Cooling air for the transformer of a container substation enters through louvres in the rear wall. Behind the 2 mm louvred sheet lie 60 of rock wool and then an inner lining. Something has to line the passage through the wool, so that fibres stay out of the air.

Take the middle of the opening as the datum. The lining is cut out 850 wide and 570 high, and that passage must stay clear. The wool is cut out 862 × 582. Screws of 4.8 for an insect screen come through the lining 437.5 to either side and 297.5 above and below, and end in the wool.

The part carries no load but its own weight. Some rain may blow in through the louvres. It goes in before the wool, from inside, against the louvred sheet. 120 a year.

The passage is a shallow rectangular frame, so I bend it from one length of flat bar, 60 × 3, in mild steel S235. The bar's width is exactly the distance from outer sheet to lining, so it covers the wool's whole depth and nothing has to be cut along its length. Four bends replace four corner welds.

Inside, the hoop measures 850 × 570 and continues the opening in the lining without a step. Outside it is 856 × 576. That leaves 3 to the wool all round and 7 to the screen's screws, which pass outside it.

It is welded to the louvred sheet, and 3 mm is stout enough for that and for keeping its shape on the way there. The bends have an inside radius of 6, which takes next to nothing from the passage.

The two ends meet in the middle of the top with a gap of 1. Left open over the whole depth of 60, it would let fibres fall through into the air. So it is welded shut from outside before the hoop goes in, and the weld is ground flush inside and at both edges; the program draws the hoop closed.

Rain that blows in collects on the lower side, which has no seam of its own. Its two long edges are joints, though, and at the lining the hoop only butts, so that water could creep through to the wool. The weld to the louvred sheet therefore runs unbroken along the lower side, and the hoop's inner edge gets a bead of paintable sealant all round before the lining is set against it.

The part in CadQuery (millimetres):

```python
"""Intake sleeve. A hoop of flat bar that lines the opening through the wool, welded shut in the middle of the top.

x and z run from the middle of the opening. The edge at y = 40 is welded to the louvred sheet, unbroken along the lower side; the one at y = 100 is sealed to the lining."""

import cadquery as cq

RAIL = 100
WAVE_DEPTH = 36
WALL_SET = 4
INTAKE_W = 850
INTAKE_H = 570
SLEEVE_T = 3

length = RAIL - (WALL_SET + WAVE_DEPTH)
middle = (RAIL + WALL_SET + WAVE_DEPTH) / 2

opening = (
    cq.Workplane("XY")
    .box(INTAKE_W, length, INTAKE_H)
    .edges("|Y")
    .fillet(2 * SLEEVE_T)
)
result = (
    cq.Workplane("XY")
    .box(INTAKE_W + 2 * SLEEVE_T, length, INTAKE_H + 2 * SLEEVE_T)
    .edges("|Y")
    .fillet(3 * SLEEVE_T)
    .cut(opening)
    .translate((0, middle, 0))
)
```
